A closed telescopic ladder of 9 kg is carried by its second rung. The rungs above lie stacked on that one, so fingers can only hook under it. The rung's bare edges are uncomfortable, and this part is to give the hand something better.

- Rung: aluminium box, 40 mm wide, 1.5 mm wall. Its underside has two 4.1 mm holes, 80 mm apart, equally spaced about the middle.
- The rung's front and back walls are free for 15 mm above the underside.
- Load: 90 N carried steadily, twice that when swung into a car.
- Room for a gloved hand, four fingers wide.
- Used outdoors, cold and wet.
- It stays on for the ladder's life, and the fixing must not touch the fingers.

One per ladder: 50,000 a year.

Carrying presses the part up against the rung, so it needs shape more than strength. PP is cheap and unaffected by water, and injection moulding gives a shell with even 2.7 mm walls. It must be an impact copolymer, because plain PP turns brittle near 0 °C, and it must be stabilised against sunlight.

The shell is 125 mm long for a gloved hand and hangs 13 mm below the rung, with its lower edges rounded to 9 mm for the fingers. Its sides rise 9 mm up the rung's walls with 0.1 mm to spare, so they locate it and cover the rung's lower corners.

Two blind rivets hold it, 80 mm apart. Each sits at the top of a 21 mm well, where a 2.7 mm floor lies against the rung. The well is wide enough for the rivet tool's nose and keeps the rivet's head about 9 mm above the fingers. The wells taper by 2° to leave the mould.

Left square, the wells' mouths would press their edges into the outer fingers, 29.5 to 50.5 mm from the middle; they have a 1.5 mm radius.

The shell is a trough: with no outlet, rain that seeps in past its sides could stand 10 mm deep and freeze. Two 5 mm holes through its bottom drain it, their mouths rounded like the wells'. The ladder leans 15° in use, and a single hole in the middle would then hold back 3 mm of water. So the holes lie 9 mm to the front and back of the middle, which leaves less than 1 mm below their edge, and the grip can be fitted either way round.

CAD program (FreeCAD, mm):

```python
"""Grip. A shell round the underside of rung 2; origin on that underside."""

import math

import FreeCAD as App
import Part
from FreeCAD import Vector

DRAFT = 0.6
FIT = 0.1
RUNG_W = 40
RIVET_HOLE = 4.1
GRIP_L, GRIP_DROP, GRIP_RISE, GRIP_R, GRIP_CORNER = 125, 13, 9, 9, 6
GRIP_WALL, GRIP_RIVETS, GRIP_WELL, WELL_DRAFT = 2.7, 80, 21, 2
DRAIN_D, DRAIN_PITCH = 5, 18  # one hole to the front and one to the back, to drain the grip while the ladder leans
MOUTH_R = 1.5  # on every hole that the fingers touch


def drafted_block(length, width, height):
    x, y = length / 2, width / 2
    t = height * math.tan(math.radians(DRAFT))
    block = Part.makeWedge(-x, 0, -y, -y + t, -x + t, x, height, y, y - t, x - t)
    return block.rotated(Vector(0, 0, 0), Vector(1, 0, 0), 90)


def trough(inset):
    depth = GRIP_DROP - inset
    block = drafted_block(GRIP_L - 2 * inset, RUNG_W + 2 * (FIT + GRIP_WALL - inset), depth)
    block = block.rotated(Vector(0, 0, 0), Vector(1, 0, 0), 180)
    edges = [e for e in block.Edges if e.CenterOfMass.z < -depth + 0.01]
    return block.makeFillet(GRIP_R - inset, edges)


def lip(y):
    block = drafted_block(GRIP_L, GRIP_WALL, GRIP_RISE)
    edges = [
        e for e in block.Edges
        if e.CenterOfMass.z > GRIP_RISE - 0.01 and abs(e.CenterOfMass.x) > GRIP_L / 4
    ]
    return block.makeFillet(GRIP_CORNER, edges).translated(Vector(0, y, 0))


def well(radius, height, x):
    top = radius - height * math.tan(math.radians(WELL_DRAFT))
    return Part.makeCone(radius, top, height, Vector(x, 0, -GRIP_DROP))


def hole(diameter, x, y):
    return Part.makeCylinder(diameter / 2, GRIP_DROP + GRIP_RISE, Vector(x, y, -GRIP_DROP))


lip_y = (RUNG_W + 2 * FIT + GRIP_WALL) / 2
grip = trough(0).fuse([lip(-lip_y), lip(lip_y)]).cut(trough(GRIP_WALL)).removeSplitter()

rivets = (-GRIP_RIVETS / 2, GRIP_RIVETS / 2)
drains = (-DRAIN_PITCH / 2, DRAIN_PITCH / 2)
grip = grip.fuse([well(GRIP_WELL / 2 + GRIP_WALL, GRIP_DROP, x) for x in rivets])
grip = grip.cut(
    [well(GRIP_WELL / 2, GRIP_DROP - GRIP_WALL, x) for x in rivets]
).cut(
    [hole(RIVET_HOLE, x, 0) for x in rivets] + [hole(DRAIN_D, 0, y) for y in drains]
).removeSplitter()

mouths = [
    e for e in grip.Edges
    if isinstance(e.Curve, Part.Circle) and e.CenterOfMass.z < -GRIP_DROP + 0.01
]
result = grip.makeFillet(MOUTH_R, mouths)
Part.show(result)
```
